- If the drive fails to stop in time, a ball nut runs back toward its bearing housing. This part takes the blow.
- Datum: the housing's flat front face. A collar, 47.8 mm across and 3 mm high, stands on it.
- At the end of the normal stroke the nut's face is 35 mm away, and it needs at least 14 mm of free run before it touches anything.
- Eight screw heads, 13 mm across on a 78 mm circle, stand 8 mm out of the nut's face. They must not reach the housing.
- A 40 mm screw turns through the middle.
- Energy: 120 J at 250 mm/s, or a steady 25 kN.
- Greasy air inside a closed barrel. Quantity: 300 a year.

The nut may come within 8 mm of the housing before its screw heads hit. A ring 20 mm thick therefore has 12 mm to give, and leaves 15 mm of free run.

120 J over 12 mm is 10 kN on average. The ring is 63 mm outside and 48 inside, 1,308 mm², so that is 7.6 MPa on average; the steady 25 kN is 19 MPa. Giving all 12 mm squeezes the ring by 60%, where polyurethane springs are usually kept to about a third. Cast polyurethane of 90 Shore A stands grease and may take this in a rare blow; how far it yields at 25 kN and at 120 J, and whether it survives, has to be tested.

The 48 mm bore slips over the collar, which centres the ring while it is bonded. The 63 mm outside starts within the screw heads, whose inner edges lie on a 65 mm circle; under load the ring bulges against them, which the test must cover too. Inward, the turning screw is only 4 mm from the bore. Squeezed to 8 mm, the ring needs 3,270 mm², and between the screw and the heads' inner circle there are 2,060 mm²; so the test must also show that it neither grips the screw nor is cut by it. A plain ring needs no mould: it is sawn off tube.

The part in OpenSCAD (millimetres):

```openscad
// Rear buffer.

$fn = 96;

eps = 0.01;

buffer_t = 20;
rear_buffer_d = 63;
rear_buffer_bore = 48;

module plain_ring(outside, bore, length) {
    difference() {
        cylinder(d = outside, h = length);
        translate([0, 0, -eps])
            cylinder(d = bore, h = length + 2 * eps);
    }
}

plain_ring(rear_buffer_d, rear_buffer_bore, buffer_t);
```
